A person with a weak hand wears a powered glove whose fingers press objects against the thumb. The thumb isn't driven, so this part must keep it straight.

- It covers the upper half of the thumb, from its root toward the tip, and leaves the tip free to feel.
- Half section of the thumb above the rim's plane, by distance from the tip: at 21 mm, 22 wide and 9.5 high; at 40 mm, 32.5 and 12.6; at 64 mm, 35 and 13; at 84 mm, 35.5 and 12.6; at 98 mm, 31.5 and 9. From there it rounds off to its end at 106 mm.
- A stretched soft cover holds it on. The cover's mouth is cut square to the fingers, which stand at 35 degrees to the thumb.
- The thumb's tip is pushed with 15 N.
- Worn for hours, washed in warm water.
- 20 a year.

The shell has to be stiff, thin and shaped like a thumb. At twenty a year, sheet drawn hot over one thumb-shaped form does that without a closed mould. PETG forms at a low temperature and stands warm washing.

The wall is 1.6 mm. The shell ends at the rim's plane, so it is an open half that lifts off its form and lies on the thumb from above. It is about 39 mm wide and leaves roughly a quarter of a millimetre beside the thumb at the rim, and almost nothing halfway up its sides. At the root it closes in a rounded end, which stops it from sliding toward the tip.

The front is trimmed at the same 35 degrees as the cover's mouth, so one side reaches further along the thumb. Left sharp, the inner front edge on the shorter side would be a blade of only 55 degrees, close to the skin for hours. So all trimmed edges, at the front and along the rim, are rounded to 0.5 mm inside and out; the 1.6 mm wall has room for both. This is done by hand after trimming, with a scraper and fine abrasive paper. The crown is drilled with 0.7 mm holes at 3 mm pitch; the rim stays whole. Stiffness under the 15 N push is to be tested.

The part in FreeCAD (millimetres):

```python
"""Thumb shell. z = 0 is the rim's plane, and the fingers point to -x. The rows run along the thumb, whose tip is at x = -125.5 there."""

import math
import FreeCAD as App
import Part
from FreeCAD import Vector

ALONG_THUMB = App.Rotation(Vector(0, 0, 1), -35)
THUMB_WIDEST = -2.6
COVER_ROWS = [(-108, 16.5, 45.5, -12, 13, 2.2, THUMB_WIDEST), (-97, 16.5, 51.5, -13.5, 14.5, 2.2, THUMB_WIDEST), (-86, 16.5, 55.3, -15, 15.5, 2.2, THUMB_WIDEST),
              (-62, 16.5, 57.6, -17, 16, 2.2, THUMB_WIDEST), (-42, 17.2, 58.6, -16, 15.5, 2.2, THUMB_WIDEST), (-16.5, 21, 58.7, -15, 12, 2.2, THUMB_WIDEST)]
COVER_END, COVER_DRAFT = (10, "flat"), 3
COVER_MOUTH = -59  # cut square to the fingers
COVER_T, SHELL_T = 1, 1.6
SHELL_EDGE = 0.5  # all trimmed edges are rounded, for the skin
COVER_OVERHANG = 2
PERFORATION_D, PERFORATION_PITCH = 0.7, 3
PERFORATED = ((-59, 34), 68, 27)  # centre, length, width


def spline(points, ways):
    """The cubic spline through points at parameters 0, 1, 2 and so on, with ways as its derivatives at the ends."""
    n = len(points) - 1
    sweep = [(points[0] + ways[0] * (1 / 3), 0)]
    for k in range(1, n):
        low, high = 1.5 if k == 1 else 1, 1.5 if k == n - 1 else 1
        known, share = sweep[-1]
        pivot = 6 - low - high - low * share
        sweep.append(((points[k] * 6 - known * low) * (1 / pivot), high / pivot))
    poles = [points[-1], points[-1] - ways[1] * (1 / 3)]
    for known, share in reversed(sweep):
        poles.append(known - poles[-1] * share)
    poles.append(points[0])
    curve = Part.BSplineCurve()
    curve.buildFromPolesMultsKnots(poles[::-1], [4] + [1] * (n - 1) + [4], [float(k) for k in range(n + 1)], False, 3)
    return curve.toShape()


def section(x, y0, y1, z0, z1, n, mid, slope):
    """The outline across X at x: y0 to y1 wide at height mid, z0 to z1 high. n: 2 is an ellipse, more is fuller."""
    y, half, edges = (y0 + y1) / 2, (y1 - y0) / 2, []
    for high, power in zip((z1 - mid, z0 - mid), n):
        lean = min(slope * abs(high), 0.6 * half)
        turns = [k * math.pi / 400 for k in range(401)]
        rise = [abs(math.sin(t)) ** (2 / power) if 0 < k < 400 else 0 for k, t in enumerate(turns)]
        fine = [(y + (half - lean * r) * math.copysign(abs(math.cos(t)) ** (2 / power), math.cos(t)), mid + high * r) for t, r in zip(turns, rise)]
        run = [0]
        for a, b in zip(fine, fine[1:]):
            run.append(run[-1] + math.dist(a, b))
        points = [Vector(x, *fine[0])]
        for k in range(1, 12):
            points.append(Vector(x, *fine[max(i for i, s in enumerate(run) if s <= run[-1] * k / 12)]))
        points.append(Vector(x, *fine[-1]))
        ways = [Vector(0, -lean, way * high).normalize() * (run[-1] / 12) for way in (1, -1)]
        edges.append(spline(points, ways))
    return Part.Wire(edges)


def rounded(row, depth, how):
    """Rows that close an end over depth: a "dome", or "flat" with an edge of that radius."""
    x, y0, y1, z0, z1, n, mid = row
    y, out = (y0 + y1) / 2, []
    for f in (0.12, 0.2, 0.3, 0.4, 0.5, 0.6, 0.7, 0.8, 0.87, 0.93, 0.97, 0.99, 1):
        k, edge = (f, 0) if how == "dome" else (1, abs(depth) * (1 - f))
        out.append((x + depth * (1 - math.sqrt(1 - f * f)), y + (y0 - y) * k + edge, y + (y1 - y) * k - edge, mid + (z0 - mid) * k + edge, mid + (z1 - mid) * k - edge, n, mid))
    return out


def even(rows, count):
    """Rows at even steps, on curves that pass through the given ones and never overshoot them."""
    flat = [(*r[:5], *(r[5] if isinstance(r[5], tuple) else (r[5], r[5])), r[6]) for r in rows]
    steps = [math.hypot(b[0] - a[0], max(abs(v - u) for u, v in zip(a[1:5], b[1:5]))) for a, b in zip(flat, flat[1:])]
    rates = [[(v - u) / h for u, v in zip(a, b)] for a, b, h in zip(flat, flat[1:], steps)]
    slopes = [rates[0], *([2 * p * q / (p + q) if p * q > 0 else 0 for p, q in zip(a, b)] for a, b in zip(rates, rates[1:])), rates[-1]]
    out = []
    for i in range(count):
        s, k = i * sum(steps) / (count - 1), 0
        while k < len(steps) - 1 and s > steps[k]:
            s, k = s - steps[k], k + 1
        t, h = s / steps[k], steps[k]
        r = [(1 + 2 * t) * (1 - t) ** 2 * a + t * (1 - t) ** 2 * h * p + t * t * (3 - 2 * t) * b + t * t * (t - 1) * h * q for a, b, p, q in zip(flat[k], flat[k + 1], slopes[k], slopes[k + 1])]
        out.append((*r[:5], (r[5], r[6]), r[7]))
    return out


def body(rows, wall=0, start=None, end=None, past=1, draft=0, count=22):
    """A smooth solid along X through rows. With wall: the room inside, which runs past an open end."""
    rows = [(*r[:6], r[6] if len(r) > 6 else (r[3] + r[4]) / 2) for r in rows]
    if wall:
        near = [(rows[max(k - 1, 0)], rows[min(k + 1, len(rows) - 1)]) for k in range(len(rows))]
        rows = [(r[0], *(r[i] + wall * math.hypot(1, (b[i] - a[i]) / (b[0] - a[0])) * (1 if i % 2 else -1) for i in range(1, 5)), *r[5:]) for r, (a, b) in zip(rows, near)]
    for way, how in ((1, start), (-1, end)):
        first, rest = (rows[0], rows[1:]) if way > 0 else (rows[-1], rows[-2::-1])
        first = (first[0] + way * (wall if how else -past * bool(wall)), *first[1:])
        rows = ((rounded(first, way * max(how[0] - wall, 1), how[1]) if how else [first]) + rest)[::way]
    wires = [section(*r, math.tan(math.radians(draft))) for r in even(rows, count)]
    return Part.makeLoft(wires, True, False, False, 8)


def thumb_skin(depth):
    """The cover's outside, or what lies so deep under it."""
    skin = body(COVER_ROWS, depth, end=COVER_END, past=depth, draft=COVER_DRAFT, count=30)
    return skin.transformed(App.Placement(Vector(0, 0, 0), ALONG_THUMB).toMatrix())


def shell_blank():
    outside, room = thumb_skin(COVER_T), thumb_skin(COVER_T + SHELL_T)
    kept = Part.makeBox(150, 200, 50, Vector(COVER_MOUTH + COVER_OVERHANG, -50, 0))
    return outside.cut(room).common(kept).Solids[0]


def perforations(blank):
    """Each pore's mouth and the way out of the shell there."""
    centre, length, width = PERFORATED
    skin, pores = max(blank.Faces, key=lambda face: face.Area), []
    surface = skin.Surface
    for row in range(-6, 7):
        for k in range(-12, 13):
            u, v = (k + row % 2 / 2) * PERFORATION_PITCH, row * PERFORATION_PITCH * math.sin(math.radians(60))
            if (2 * u / length) ** 4 + (2 * v / width) ** 4 < 1:
                foot = ALONG_THUMB.multVec(Vector(centre[0] + u, centre[1] + v, 0))
                hits = Part.Line(foot, foot + Vector(0, 0, 1)).intersectCS(surface)[0]
                for hit in hits[:1]:
                    at = Vector(hit.X, hit.Y, hit.Z)
                    pores.append((at, skin.normalAt(*surface.parameter(at))))
    return [(at, normal) for at, normal in pores if at.x > COVER_MOUTH + 6 and at.z > 6]


blank = shell_blank()
pores = perforations(blank)
trimmed = [edge for edge in blank.Edges if min(edge.CenterOfMass.z, edge.CenterOfMass.x - COVER_MOUTH - COVER_OVERHANG) < 0.01]  # round the rim and the front
shell = blank.makeFillet(SHELL_EDGE, trimmed)
shell = shell.cut([Part.makeCylinder(PERFORATION_D / 2, 4 * SHELL_T, at - normal * (2 * SHELL_T), normal) for at, normal in pores])

result = shell
Part.show(result)
```
